This part closes the far end of a slide's aluminium body, carries the drive screw's free bearing and takes the blow if the table overruns: about 3.4 kN, pushing the part off the body. We need 5,000 a year.

Measure from the body's end face, positive into the body, with heights from its underside. The body is 90 wide up to z 31 and 60.5 wide up to z 53.8. Its channel is 64.5 wide from z 6.5, 54 wide from z 28.8 and 34 wide from z 51.2 to the open top. Its end has M5 threads, 14 deep, at (y 37.5, z 23.5) and (−37.5, 7.5).

The screw's axis is at y 0, z 36.5; its journal ends at −1. The bearing, 24 outside, sits from 1 to 7. A rubber bumper plugs in behind it with a 24.6 mm spigot, 6 long, and its 29 mm shoulder rests at 13.

A dust band is clamped on top at z 53.8 by two M3 screws, at −6.5, y ±22. An M4 earth thread is needed at (37.5, 7.5), and a place for a 20 × 8 label on the outside. Dry hall.

The shape is bosses, ribs and a shell, needed in thousands, so it is die-cast in A380. Joint face, bearing seat and band seat are machined and the rest is painted.

The cap is 13 mm thick outside the joint and follows the body's outline, but stops 0.5 mm above its underside so that it never stands on the machine plate. A 31 mm boss reaches 13 mm into the body. One 24 mm bore in it takes both the bearing and the bumper's spigot.

The blow lands on this boss, while the two screws sit far off to the sides. Three 4.5 mm ribs therefore run from the boss: one to each screw and one to the lower corner with the earth thread, which bears on the body. The front wall is 4 mm, thinning to 3 mm behind the bearing. The screws go through 16 mm bosses and their heads sink 4.2 mm. Their holes are at least 5.8 mm, so the bearing can settle on the screw's axis before they are tightened.

The label's recess is 20.6 × 8.6 at its mouth and 20.4 × 8.4 at its floor, because its sides slope so that the die lets go. With a mouth of 20 × 8 the floor would be only 19.8 × 7.8, and the label wouldn't lie flat.

The part in build123d (millimetres):

```python
"""End cap. x runs from its outer face toward the body, whose end face lies at x = 13; z is the height from the body's underside."""

from build123d import *

STOCK = 0.4  # on faces that are machined
LEAD_IN = 0.4  # chamfer at the mouth of each seat
ROOMY_M5 = 5.8  # ISO 273 coarse, so that the screws don't locate the cap
DRAFT = 1
CORE_DRAFT = 2


def mirrored(half):
    return half + [(-u, v, r) for u, v, r in reversed(half)]


def rectangle(u0, u1, v0, v1, r=0):
    return [(u0, v0, r), (u1, v0, r), (u1, v1, r), (u0, v1, r)]


CAP_L = 13
BODY_L = 328
TRAVEL = 156
AXIS_Z = 36.5  # ball screw
BODY_W, LEDGE_Z, TOP_W, TOP_Z = 90, 31, 60.5, 53.8
CAP_SCREWS, EARTH = [(37.5, 23.5), (-37.5, 7.5)], (37.5, 7.5)  # the earth hole is tapped M4
TABLE_L = 106
CLAMP_PITCH = 44
CLAMP_OFF = 6.5
WALL, CORE_R = 3, 0.8
CAP_Z, CAP_R, CAP_BORE, CAP_SINK = 0.5, 2, 10.6, 4.2
LABEL_W, LABEL_H, LABEL_Z, LABEL_DEEP = 20.6, 8.6, 22, 0.5  # the recess's mouth; a 20 x 8 label lies flat on its narrower floor
BOSS_D, BOSS_CAST = 31, 32.4  # the bumper stands on this boss
CAP_FRONT, CAP_SCREW_BOSS, CAP_RIB = 4, 16, 4.5
CAP_RIBS = [((0, AXIS_Z), at) for at in CAP_SCREWS] + [((0, 27), EARTH)]  # carry the bumper's blow to both screws and the heel
PAD_Z = 49.5
FAR = (12, 24, 6)
FLANGE_T = 10
BUMPER_L = 10
BUMPER_SPIGOT = 6
NOSE_L = (BODY_L - TRAVEL - TABLE_L) / 2 - BUMPER_L  # from the body's end to the table at the end of its travel, less the bumper
BOSS_L = NOSE_L - FLANGE_T  # the cap's boss
FAR_X = CAP_L + BOSS_L - BUMPER_SPIGOT - FAR[2]
CLAMP_HOLES = [(0, -CLAMP_PITCH / 2), (0, CLAMP_PITCH / 2)]


def outline(corners):
    with BuildSketch() as flat:
        with BuildLine():
            FilletPolyline(*[c[:2] for c in corners], radius=[c[2] for c in corners], close=True)
        make_face()
    return flat.face()


def disc(d, at=(0, 0)):
    with BuildSketch() as flat:
        with Locations(at):
            Circle(d / 2)
    return flat.face()


def prism(face, start, end, draft=0):
    """A section in y and z, drawn along x from start to end and narrowing by the draft."""
    face = Plane.YZ.offset(start) * face
    with BuildPart() as bar:
        extrude(face if end > start else -face, abs(end - start), taper=draft)
    return bar.part


def facing(x, way, places):
    """Places (y, z) on a face at x that looks along +x or -x."""
    return [Pos(x, y, z) * Rot(0, 90 * way, 0) for y, z in places]


def cored(corners, bosses, r=1.5, ribs=()):
    """The sections of a die's core: an outline less its bosses (diameter, place) and ribs (width, from, to), with round corners."""
    with BuildSketch() as flat:
        add(outline(corners))
        for d, at in bosses:
            add(disc(d, at), mode=Mode.SUBTRACT)
        add(flat.faces().sort_by(SortBy.AREA)[-1], mode=Mode.REPLACE)
        for width, start, end in ribs:
            SlotArc(Edge.make_line(start, end), width, mode=Mode.SUBTRACT)
        fillet(flat.vertices(), r)
    return flat.faces()


def lead_in(d, x, way):
    """The chamfer at the mouth of a seat on the screw's axis, in a face at x that looks along +x or -x."""
    return prism(disc(d + 2 * LEAD_IN, (0, AXIS_Z)), x, x - 2 * way * LEAD_IN, 45)


def end_cap_room():
    """What the core forms in the end cap."""
    side, upper, back = BODY_W / 2 - WALL, TOP_W / 2 - WALL, CAP_L + STOCK
    corners = mirrored([(side, CAP_Z + WALL, 0), (side, LEDGE_Z - WALL, 0), (upper, LEDGE_Z - WALL, 0), (upper, PAD_Z, 0)])
    bosses = [(BOSS_CAST, (0, AXIS_Z)), (9, EARTH)] + [(CAP_SCREW_BOSS, at) for at in CAP_SCREWS]
    with BuildPart() as room:
        add([prism(pocket, back, CAP_FRONT, 3) for pocket in cored(corners, bosses, ribs=[(CAP_RIB, *ends) for ends in CAP_RIBS])])
        fillet(room.faces().group_by(Axis.X)[0].edges(), CORE_R)
        add(prism(disc(3.2, EARTH), back, 4, CORE_DRAFT))
        add(prism(disc(FAR[1] - 2 * STOCK, (0, AXIS_Z)), CAP_L + BOSS_L + STOCK, WALL, CORE_DRAFT))
        for at in CAP_SCREWS:
            add(prism(disc(ROOMY_M5 + 0.7, at), back, CAP_SINK, CORE_DRAFT))
    return room.part


def end_cap_casting():
    back = CAP_L + STOCK
    corners = mirrored([(BODY_W / 2, CAP_Z, 0), (BODY_W / 2, LEDGE_Z, 0), (TOP_W / 2, LEDGE_Z, 0.8), (TOP_W / 2, TOP_Z + STOCK, 0)])
    with BuildPart() as cap:
        add(prism(outline(corners), back, 0, DRAFT))
        long = [e for e in cap.edges() if 1 < e.center().X < CAP_L and (abs(e.center().Y) > TOP_W / 2 + 2 or e.center().Z > LEDGE_Z + 2)]
        fillet(cap.faces().sort_by(Axis.X)[0].edges() + long, CAP_R)
        add(prism(disc(BOSS_CAST, (0, AXIS_Z)), back, back + BOSS_L, CORE_DRAFT))
        add(end_cap_room(), mode=Mode.SUBTRACT)
        for at in CAP_SCREWS:
            add(prism(disc(CAP_BORE, at), 0, CAP_SINK, 3), mode=Mode.SUBTRACT)
        add(prism(outline(rectangle(-LABEL_W / 2, LABEL_W / 2, LABEL_Z - LABEL_H / 2, LABEL_Z + LABEL_H / 2)), 0, LABEL_DEEP, 10), mode=Mode.SUBTRACT)
    return cap.part


def joint_stock(start, end):
    """What is milled away round a bumper's boss, down to the joint with the body."""
    with BuildSketch() as flat:
        Rectangle(2 * BODY_W, 2 * BODY_W)
        add(disc(BOSS_D, (0, AXIS_Z)), mode=Mode.SUBTRACT)
    return prism(flat.face(), start, end)


with BuildPart() as cap:
    add(end_cap_casting())
    split(bisect_by=Plane.XY.offset(TOP_Z), keep=Keep.BOTTOM)
    split(bisect_by=Plane.YZ.offset(CAP_L + BOSS_L), keep=Keep.BOTTOM)
    add(joint_stock(CAP_L, CAP_L + BOSS_L), mode=Mode.SUBTRACT)
    add(prism(disc(FAR[1], (0, AXIS_Z)), FAR_X, CAP_L + BOSS_L), mode=Mode.SUBTRACT)  # N7 for bearing 6901, and the bumper's seat
    add(lead_in(FAR[1], CAP_L + BOSS_L, 1), mode=Mode.SUBTRACT)
    with Locations(*facing(0, -1, [EARTH])):
        Hole(4 / 2, CAP_L)
    with Locations(*[(CAP_L - CLAMP_OFF, y, TOP_Z) for _, y in CLAMP_HOLES]):
        Hole(3 / 2, TOP_Z - PAD_Z + 1)

result = cap.part
```
